Please design the arm that joins a pool robot's lid to its hinge pin. One per robot, 20,000 a year.

Take the pin's axis as datum, with the lid shut. The pin is 3 mm thick and fixed in two cheeks whose inner faces are 26.5 mm apart. The arm turns on it through 120°, forward. The lid offers four bosses with holes for 2.9 mm screws, 32.6 and 54.6 mm behind the axis and 8.5 mm to each side. Their faces look down, 52 mm above the axis.

A fixed plate lies between the cheeks and the bosses, from 9.6 to 24.1 mm behind the axis, with its top 3 mm above it. The lid's nose wall stands about level with the axis from 15 mm up.

The lid is opened with about 20 N, sometimes by one hand 40 mm off centre. It works wet, in pool water.

The arm has to come down from the lid's bosses behind the nose wall, then reach forward over the fixed plate to the pin. That makes it a bent strap, about 3.6 mm thick, with a flat plate for the four screws at the top.

A pull 40 mm off centre twists the lid with 20 x 40 = 800 N·mm. I make the knuckle 26 mm wide, nearly the full gap, so the twist becomes only about 31 N at its ends. A 3.6 mm web on the middle plane stiffens the bend from inside.

Glass-filled nylon suits a slender arm that is bent at each opening. It is injection moulded and parted in its middle plane, so its walls taper toward both sides; a slide forms the screw holes. The pin hole is 3.15 mm in the middle and opens to 3.4 mm at the ends, which leaves the pin free to turn. The knuckle is 6 mm thick, with over 1 mm of wall round the pin.

CAD program (build123d, mm):

```python
"""Hinge leaf, drawn with the lid shut: x forward, y up and z sideways from the middle plane.
The pin's axis runs along z at x = 128.6, y = 179 (HINGE_X, HINGE_Z); names that end in _Z are heights, drawn along y."""

import math
from build123d import *

DRAFT = 0.6
SMALL_CLEAR = 3.3
HINGE_X = 128.6
HINGE_Z = 179
HINGE_PIN = (3, 35)
KNUCKLE_R = 3
HINGE_PLAY = 0.15
LEAF_SCREWS, LEAF_SCREW_Y, LEAF_W, LEAF_Z, LEAF_T, LEAF_WEB = [74, 96], 8.5, 26, 231, 3.6, 3.6


def lean(height, angle=DRAFT):
    return abs(height) * math.tan(math.radians(angle))


def outline(points):
    """A polygon; a third number rounds that corner."""
    face = Face(Wire.make_polygon([p[:2] for p in points]))
    for x, y, radius in (p for p in points if len(p) > 2 and p[2]):
        face = face.fillet_2d(radius, [face.vertices().sort_by_distance((x, y, 0))[0]])
    return face if face.normal_at().Z > 0 else -face


def oblong(x0, x1, y0, y1, radius=0):
    return outline([(x0, y0, radius), (x1, y0, radius), (x1, y1, radius), (x0, y1, radius)])


def disc(diameter, x=0, y=0):
    return Face(Wire.make_circle(diameter / 2, Plane((x, y, 0))))


def rise(face, z0, z1, draft=DRAFT):
    """The face at z0, extruded to z1 and narrowing by the draft."""
    way = (0, 0, abs(z1 - z0))
    face = face if face.normal_at().Z > 0 else -face
    solid = Solid.extrude_taper(face, way, draft) if draft else Solid.extrude(face, way)
    return (solid if z1 > z0 else solid.mirror(Plane.XY)).moved(Pos(0, 0, z0))


def post(x, y, root, tip, diameter, draft=DRAFT):
    """A drafted boss or core, with its diameter at the tip."""
    return Solid.make_cone(diameter / 2 + lean(tip - root, draft), diameter / 2, abs(tip - root), Plane((x, y, root), x_dir=(1, 0, 0), z_dir=(0, 0, tip - root)))


def pin(x, y, z0, z1, diameter):
    return Solid.make_cylinder(diameter / 2, abs(z1 - z0), Plane((x, y, min(z0, z1))))


def leaf_screws():
    return [(x, side * LEAF_SCREW_Y) for x in LEAF_SCREWS for side in (1, -1)]


def leaf_holes():
    return [pin(x, y, LEAF_Z - LEAF_T, LEAF_Z, SMALL_CLEAR).moved(Rot(-90, 0, 0)) for x, y in leaf_screws()]


first, last = LEAF_SCREWS
strap = outline([(last, LEAF_Z), (last + 13, LEAF_Z, 6), (120, 214, 6), (123.8, 189.5, 6), (HINGE_X + 1.7, HINGE_Z + 1.3), (HINGE_X - 1.7, HINGE_Z - 0.9), (120.2, 187.8, 9), (116.4, 213, 3), (last + 11, LEAF_Z - LEAF_T, 3), (last, LEAF_Z - LEAF_T)])
plate = oblong(first - 6, last + 6, LEAF_Z - LEAF_T, LEAF_Z)
web = outline([(first - 4, LEAF_Z - 1), (last + 11, LEAF_Z - 1), (118.5, 213), (122, 188.5), (HINGE_X - 2, HINGE_Z + 2.5), (118, HINGE_Z + 5), (first - 4, LEAF_Z - LEAF_T - 2)])
with BuildPart() as leaf:
    for side in (1, -1):
        add([rise(strap, 0, side * LEAF_W / 2), rise(plate, 0, side * (LEAF_SCREW_Y + 4.5)), rise(web, 0, side * LEAF_WEB / 2), rise(disc(2 * KNUCKLE_R, HINGE_X, HINGE_Z), 0, side * LEAF_W / 2)])
    add([post(HINGE_X, HINGE_Z, side * LEAF_W / 2, 0, HINGE_PIN[0] + HINGE_PLAY) for side in (1, -1)] + leaf_holes(), mode=Mode.SUBTRACT)

result = leaf.part
```
